Breakers in this box sit on a standard 35 mm rail, in front of a covered set of live contacts. We need the support that carries the rail over them and earths it. One per box, 3,000 a year, indoors.

Datum: the inner face of the steel rear plate, at the centre of four M4 threads in it, which form a rectangle 14 wide and 230 high; mm.

- The rail's back must sit 83 from the plate. Two M4 screws hold it from the front, at x ±12, 20 above centre.
- The contact cover is 152 high, centred 3.5 below the datum, and its screws reach 36 from the plate. Cables leave it sideways and need free space in front of it.
- The box's top wall is 133 above centre.

Rail and devices weigh 0.5 kg. Allow a 50 N push when a breaker is clipped on. All screws are driven from the front.

The rail needs a flat seat 83 mm off the plate with open space below, so I fold a hat from one strip of 3 mm DC01, 40 mm wide. Its legs stand 202 mm apart, well outside the 152 mm contact cover, and the sides stay open for the cables. About 44 mm remains between the cover's screws and the underside.

A 50 N push at the rail, 20 mm above centre, gives 50 × 81 × 121 / 202 / 43.8 = 55 MPa across the two nut holes, even if the legs add no stiffness.

The feet turn outward, so a driver reaches all four screws past the top. They end 123 mm from the centre, 10 mm short of the box's top wall. Their holes are 4.5 mm, and two M4 clinch nuts on the underside take the rail's screws.

I laser cut and bend it with a 3 mm inside radius, then zinc plate it. Unlike paint, zinc conducts, so the screwed joints can earth the rail.

The model, in CadQuery:

```python
"""Bridge. x and z start at the centre of the four threads, z up; y = 0 is the rear plate's outer face, 2 mm behind the datum."""

import cadquery as cq

SHEET = 2
CLEAR = {4: 4.5, 6: 6.6}
CLINCH = {4: (5.4, 7.9, 2), 5: (6.4, 8.7, 2), 6: (8.7, 11, 4)}  # hole, body, height
BRIDGE_X, BRIDGE_Z, BRIDGE_SCREW_DX, BRIDGE_SCREW_DZ = -5, 170, 14, 230
BRIDGE_W, BRIDGE_T, BRIDGE_SPAN, BRIDGE_FOOT, BRIDGE_Y = 40, 3, 202, 22, 85
BRIDGE_SCREWS = [(BRIDGE_X + i * BRIDGE_SCREW_DX / 2, BRIDGE_Z + j * BRIDGE_SCREW_DZ / 2) for i in (-1, 1) for j in (-1, 1)]
DIN_Z = 190
DIN_SCREW_XS = (BRIDGE_X - 12, BRIDGE_X + 12)


def across(y):
    """Sketch plane (x, z) at depth y; its normal points to -y, toward the rear plate."""
    return cq.Workplane("XZ", origin=(0, y, 0))


def holes(plane, points, d, depth=SHEET):
    """Holes from a plane, against its normal."""
    return plane.pushPoints(points).circle(d / 2).extrude(-depth)


foot_y, top_y, leg = SHEET + BRIDGE_T / 2, BRIDGE_Y - BRIDGE_T / 2, BRIDGE_SPAN / 2
t = BRIDGE_T / 2
half = [
    (top_y - t, leg - t),
    (foot_y - t, leg - t),
    (foot_y - t, leg + BRIDGE_FOOT),
    (foot_y + t, leg + BRIDGE_FOOT),
    (foot_y + t, leg + t),
    (top_y + t, leg + t),
]

bridge = (
    cq.Workplane("YZ")
    .polyline(half + [(y, -z) for y, z in half[::-1]])
    .close()
    .extrude(BRIDGE_W / 2, both=True)
)

# inside, then outside of the bends
bridge = bridge.edges("|X and (not (<Y or >Y or <Z or >Z))").fillet(BRIDGE_T)
bridge = bridge.edges("|X and (<Y or >Y) and (not (<Z or >Z))").fillet(2 * BRIDGE_T)

bridge = bridge.cut(
    holes(across(SHEET), [(x - BRIDGE_X, z - BRIDGE_Z) for x, z in BRIDGE_SCREWS], CLEAR[4], BRIDGE_T)
).cut(
    holes(across(BRIDGE_Y - BRIDGE_T), [(x - BRIDGE_X, DIN_Z - BRIDGE_Z) for x in DIN_SCREW_XS], CLINCH[4][0], BRIDGE_T)
)

result = bridge
```
